- Keeps an 11.5 kg battery from sliding forward out of its tunnel in a store robot's base, and carries the laser scanner ahead of it. 300 a year.
- Datum: the robot's midline, the battery's front face, and the top of the steel floor.
- Battery: it pushes through a foam pad, 120 × 25 and squeezed to 4, centred 47 up. The hardest stop is 3 m/s², so 35 N. Its plugs begin 100 up.
- Scanner: base 50 × 50 with four M3 threads on 40 × 40, centred 75 ahead, as low as possible. The floor has 6.6 holes under these threads.
- Floor: M5 threads 75 to each side, 27 ahead.
- The outer cover's wall is 107 ahead. Two blocks 28 wide, centred 88 to each side, reach back from it to 85 ahead.
- Staff remove it to change the battery.

One bent angle does both jobs. I cut it by laser from 2 mm 5052 sheet and bend it once, so it needs no tool.

The upright is 180 wide and 64 high: it backs the whole pad, whose top is at 59.5, and stays well below the plugs. At the bend, 35 N × 45 / (180 × 2² / 6) gives 13 MPa, which is little for this alloy.

The foot runs 97 forward under the scanner. The battery's push therefore presses its far end onto the floor, 74 ahead of the two M5 screws, and pulls at them with only 35 × 47 / 74 = 22 N.

The scanner stands only the sheet's 2 mm above the floor. Its M3 screws come from below, and their 5.7 heads drop into the floor's 6.6 holes, which places the gate while the M5 screws go in.

Both front corners are cut away by 22 × 22, which leaves 6 to the blocks.

The model, in FreeCAD:

```python
"""Battery gate. Presses the battery against its tunnel's rear wall, and carries the laser scanner (lidar).

The origin is at ground level in the robot's middle, and the front faces -y:
the battery's front face is at y = -139, and the floor's top at z = 39.
"""

import math

import FreeCAD as App
import Part
from FreeCAD import Vector

CLEAR = {3: 3.4, 4: 4.5, 5: 5.5, 6: 6.6, 8: 9, 10: 10.5}
PAN_Z, PAN_T = 36, 3
PAN_TOP = PAN_Z + PAN_T
BATTERY_AT, BATTERY = (-6, -32), (200, 214, 154)  # its middle, 6 to the right of the midline, and its size
GATE, GATE_BOLT_PITCH, GATE_BOLT_Y, GATE_NOTCH = (180, 97, 64), 150, -166, (44, 44, 4)
BATTERY_PAD_FITTED = 4
LIDAR_Y = -214
LIDAR_HOLES = (40, 40)
SHEET = 2


def grid(places, dx=0, dy=0):
    """Two or four places about each of these."""
    return [p + Vector(x, y, 0) for p in places for x in sorted({-dx / 2, dx / 2}) for y in sorted({-dy / 2, dy / 2})]


def pierce(shape, places, d, depth=6):
    """Holes that reach so far each way from their places."""
    return shape.cut([Part.makeCylinder(d / 2, 2 * depth, p - Vector(0, 0, depth)) for p in places])


def window(shape, places, size, depth=6):
    width, length, radius = size
    tools = []
    for p in places:
        box = Part.makeBox(width, length, 2 * depth, p - Vector(width / 2, length / 2, depth))
        upright = [e for e in box.Edges if e.BoundBox.ZLength > depth]
        tools.append(box.makeFillet(radius, upright))
    return shape.cut(tools)


def folded(front, back, bottom, top, t, width):
    """Sheet along the bottom and up the back, with an inside radius of one thickness."""
    x = -width / 2
    middle = Vector(x, back - 2 * t, bottom + 2 * t)  # of the bend

    def bend(radius):
        down, out = Vector(0, 0, -radius), Vector(0, radius, 0)
        return Part.Arc(middle + down, middle + (down + out) * math.sqrt(0.5), middle + out).toShape()

    outside = [Vector(x, front, bottom), Vector(x, back - 2 * t, bottom),
               Vector(x, back, bottom + 2 * t), Vector(x, back, top)]
    inside = [Vector(x, front, bottom + t), Vector(x, back - 2 * t, bottom + t),
              Vector(x, back - t, bottom + 2 * t), Vector(x, back - t, top)]
    section = Part.Wire([
        Part.makeLine(outside[0], outside[1]),
        bend(2 * t),
        Part.makeLine(outside[2], outside[3]),
        Part.makeLine(outside[3], inside[3]),
        Part.makeLine(inside[3], inside[2]),
        bend(t),
        Part.makeLine(inside[1], inside[0]),
        Part.makeLine(inside[0], outside[0]),
    ])
    return Part.Face(section).extrude(Vector(width, 0, 0))


LIDAR_SEAT = Vector(0, LIDAR_Y, PAN_TOP + SHEET)
GATE_Y = BATTERY_AT[1] - BATTERY[1] / 2 - BATTERY_PAD_FITTED
GATE_BOLTS = grid([Vector(0, GATE_BOLT_Y, PAN_TOP)], GATE_BOLT_PITCH)

wide, long, high = GATE
gate = folded(GATE_Y - long, GATE_Y, PAN_TOP, PAN_TOP + high, SHEET, wide)
gate = pierce(gate, GATE_BOLTS, CLEAR[5])
gate = window(gate, grid([Vector(0, GATE_Y - long, PAN_TOP)], wide), GATE_NOTCH)  # round the outer cover's blocks
gate = pierce(gate, grid([LIDAR_SEAT], *LIDAR_HOLES), CLEAR[3])

result = gate
Part.show(result)
```
